Please design the panel that closes the back of a small robot arm's base and carries all its connections.

Take the panel's middle as datum. The base has a flat seat, 109 mm high and 89 mm wide with R6.5 corners, round an opening 92 high and 72 wide with R10 corners. Four M4 threads lie 48 mm above and below the middle and 39 mm to either side.

The panel holds two M25 sockets (30 mm flange, nut 29 mm across flats), three M12 fittings (nut 14 mm across flats), an M4 earth stud, and a 60 x 30 mm circuit board on two M3 spacers 50 mm apart. Everything behind it must pass through the opening. Plugs are pushed in by hand. The hall is dry. We need 500 a year.

The seat leaves a plain flat plate, so I cut it by laser from 2 mm DC01 steel. It measures 108 x 88 mm and has 0.5 mm of play all round. Steel sheet takes pressed-in spacers and an earth stud, which saves separate screws through the panel. The finish is zinc, not paint, so the earth terminal lies on bare metal.

The two 25.3 mm socket holes sit 28 mm below the middle and 34 mm apart, because the nuts measure 33.5 mm over their corners. Three 12.3 mm holes and the earth stud share a row 1 mm below the middle. The two holes side by side are 18 mm apart, which clears the 16.2 mm corners of the small nuts. The stud lies 16 mm from the hole on either side, where a small nut and the stud's own M4 nut need 12.1 mm. The board takes the upper part, centred 26 mm up. It then ends 41 mm up and 30 mm to each side, inside the opening's 46 and 36 mm. Four 4.5 mm holes take the M4 screws.

The part in OpenSCAD (millimetres):

```openscad
// Rear panel. Origin in the middle of the outer face; x points up, and z into the base.

$fn = 96;

CLEAR_4 = 4.5;

function both_sides(points) = [for (p = points, side = [-1, 1]) [p.x, side * p.y]];

PANEL_SIZE = [88, 108];
PANEL_T = 2;
PANEL_SCREWS = both_sides([[-48, 39], [48, 39]]);  // height from the panel's middle, and y
POWER_SOCKET = [-28, -17];
SIGNAL_SOCKET = [-28, 17];
BASE_USER = [-1, 25];
BASE_AIR = [[-1, -25], [-1, -7]];
EARTH_STUD = [-1, 9];
BATTERY_BOARD_AT = [26, 0];
BATTERY_BOARD_HOLES = both_sides([[0, 25]]);
STANDOFF_D = 4.2;

module discs(d, at = [[0, 0]]) {
    for (p = at) translate(p) circle(d = d);
}

module boxes(w, h, r) {
    offset(r = r) square([w - 2 * r, h - 2 * r], center = true);
}

module panel_plan() {
    boxes(PANEL_SIZE[1], PANEL_SIZE[0], 6);
}

linear_extrude(PANEL_T)
    difference() {
        panel_plan();
        discs(CLEAR_4, PANEL_SCREWS);
        discs(25.3, [POWER_SOCKET, SIGNAL_SOCKET]);
        discs(12.3, concat([BASE_USER], BASE_AIR));
        translate(BATTERY_BOARD_AT) discs(STANDOFF_D, BATTERY_BOARD_HOLES);
        discs(4, [EARTH_STUD]);
    }
```
